The user's finger presses this part to work a small pump, and it releases the serum sideways as a drop, without mist. Heights are from the deck of the closure, whose collar is 8 mm high with a bore of 15.2 mm at the deck and 15.35 mm at its top: the pump's stem, 4.75 mm across with a bore of 2.8 mm, ends at 17.75 mm, moves 6 mm down to a firm stop and must take up to 60 N, while the housing's mouth fills 12.7 mm of the collar's middle up to 1.55 mm. An overcap goes over everything, with a bore that narrows from 16.9 mm at 7 mm to 16.6 mm at 23.2 mm, where its roof begins, and yearly output is 2,000,000.

A black PP moulding gives button, guide and spout in one.

The skirt is 15 mm across. It starts 6.5 mm above the deck, so 1.5 mm of it stays in the collar at rest and 0.5 mm of air is left when pressed. Its 13.5 mm inside clears the housing's mouth. Above the collar the button tapers to 14.2 mm, with a shallow dish for the finger.

The stem enters a 4.65 mm socket 3.5 mm long and stops at a shoulder, which carries the finger's force. The socket is held to ±0.04 mm.

The spout's plain 1.3 mm bore is wide enough for a slow flow and has no swirl to break it into mist. The spout ends 8 mm from the axis, which the overcap's bore just passes. One slide carries the pin for this bore.

The gate sits in a notch 2.4 mm wide and 0.6 mm high in the skirt's lower edge, off the sliding face.

The model, in CadQuery:

```python
"""Actuator. Z = 0 is the lower edge of its skirt, 6.5 mm above the closure's deck at rest."""

from math import radians, tan
import cadquery as cq

DRAFT = 2 * tan(radians(0.8))  # change of diameter for each mm along the draw
WALL, ROOT_R = 0.75, 0.25  # mouldings and their inside corners
PRESS = 0.1
LEAD_IN = 0.4
SNAP_PLAY = 0.2
VALVE_LIFT = 0.8
PISTON_TRAVEL = 5.2
STROKE = VALVE_LIFT + PISTON_TRAVEL
SKIRT_CLEAR = 0.5  # over the deck when the stem is down on its stop, so that the actuator can be pressed home
BOTTLE_H = 65
GASKET_T = 1
GASKET_SQUEEZE = 0.15
CLOSURE_Z = 49.4
SHOULDER_Z = 19.9
COLLAR_H = 8
FLANGE_T = 1
NOSE_L = 2.3
PISTON_T = 1.4
STEM_TOP_D = 4.75
STEM_L = 21.5
STEM_GRIP = 3.5
SKIRT_D, BUTTON_D, BUTTON_H, BUTTON_R, DISH_D, DISH = 15, 14.2, 15, 0.4, 13, 0.4
SPOUT_REACH, SPOUT_W, SPOUT_ROOT_W, SPOUT_H, SPOUT_R = 8, 3, 4.6, 3.5, 1.2
BUTTON_T, RISER_D, SPOUT_Z, SPOUT_BORE = 1.2, 3.4, 13.3, 1.3
NOTCH_W, NOTCH_H = 2.4, 0.6  # sinks the gate's vestige, which stands up to 0.5 proud
FLANGE_Z = BOTTLE_H + GASKET_T - GASKET_SQUEEZE
RETAINER_Z = FLANGE_Z + FLANGE_T + SNAP_PLAY  # the ring that guides the stem in the housing, held up by the pump's spring
PISTON_Z = RETAINER_Z - NOSE_L - PISTON_T
STEM_Z = PISTON_Z + PISTON_T + VALVE_LIFT
DECK_Z = CLOSURE_Z + SHOULDER_Z
ACTUATOR_Z = DECK_Z + STROKE + SKIRT_CLEAR


def turned(*corners):
    """Revolves an outline about Z. A corner is (diameter, z)."""
    outline = cq.Workplane("XZ").polyline([(d / 2, z) for d, z in corners]).close()
    return outline.revolve(360, (0, 0, 0), (0, 1, 0))


seat = STEM_Z + STEM_L - ACTUATOR_Z
mouth = seat - STEM_GRIP
ceiling = BUTTON_H - BUTTON_T
socket_d = STEM_TOP_D + 2 * WALL
belly = SPOUT_Z - SPOUT_BORE / 2 - WALL
rise = (belly + SPOUT_H - BUTTON_H + DISH + 0.1) / SPOUT_REACH
dish_r = (DISH_D**2 / 4 + DISH**2) / (2 * DISH)

# Button with a dished top
actuator = (
    turned((0, 0), (SKIRT_D, 0), (SKIRT_D, DECK_Z + COLLAR_H - ACTUATOR_Z), (BUTTON_D, BUTTON_H), (0, BUTTON_H))
    .faces(">Z").edges().fillet(BUTTON_R)
)
actuator = actuator.cut(cq.Workplane("XZ", origin=(0, 0, BUTTON_H - DISH + dish_r)).sphere(dish_r))

# Spout, which flares into the button and whose back rises out of the dish
sections = []
for back, wide in ((0, SPOUT_W), (0.6, SPOUT_W), (1.8, SPOUT_ROOT_W), (SPOUT_REACH, SPOUT_W)):
    high = SPOUT_H - rise * back
    section = cq.Sketch().rect(wide, high).vertices().fillet(SPOUT_R).reset()
    sections.append(section.moved(cq.Location(cq.Vector(0, belly + high / 2, back - SPOUT_REACH))))
spout = cq.Workplane("YZ").placeSketch(*sections).loft(ruled=True).faces("<X").edges().fillet(0.3)
actuator = actuator.union(spout)

# Hollow skirt round the stem's socket, and the duct to the spout
hollow = (
    turned((0, 0), (SKIRT_D - 2 * WALL, 0), (BUTTON_D - 2 * WALL, ceiling),
           (socket_d + DRAFT * (ceiling - mouth), ceiling), (socket_d, mouth), (0, mouth))
    .faces(">Z").edges().fillet(ROOT_R)
)
duct = (
    cq.Workplane("YZ", origin=(0, 0, belly))
    .rect(SPOUT_BORE + 2 * WALL, BUTTON_H - WALL - belly, centered=(True, False))
    .extrude((WALL - BUTTON_D) / 2)
    .edges("|X and <Z").fillet(SPOUT_R)
)
actuator = actuator.cut(hollow).union(duct)

# Socket, riser and outlet
socket = turned((0, mouth), (STEM_TOP_D + 0.2, mouth), (STEM_TOP_D - PRESS, mouth + LEAD_IN), (STEM_TOP_D - PRESS, seat),
                (RISER_D, seat), (RISER_D - DRAFT * (ceiling - seat), ceiling), (0, ceiling))
outlet = (
    cq.Workplane("YZ", origin=(-SPOUT_REACH, 0, SPOUT_Z))
    .circle(SPOUT_BORE / 2)
    .extrude(SPOUT_REACH - RISER_D / 3)
)
actuator = actuator.cut(socket).cut(outlet)

# Notch for the gate in the skirt's lower edge, which stays inside the collar
notch = cq.Workplane(origin=(-SKIRT_D / 2, 0, 0)).box(4 * WALL, NOTCH_W, NOTCH_H, centered=(True, True, False))
actuator = actuator.cut(notch)

result = actuator
```
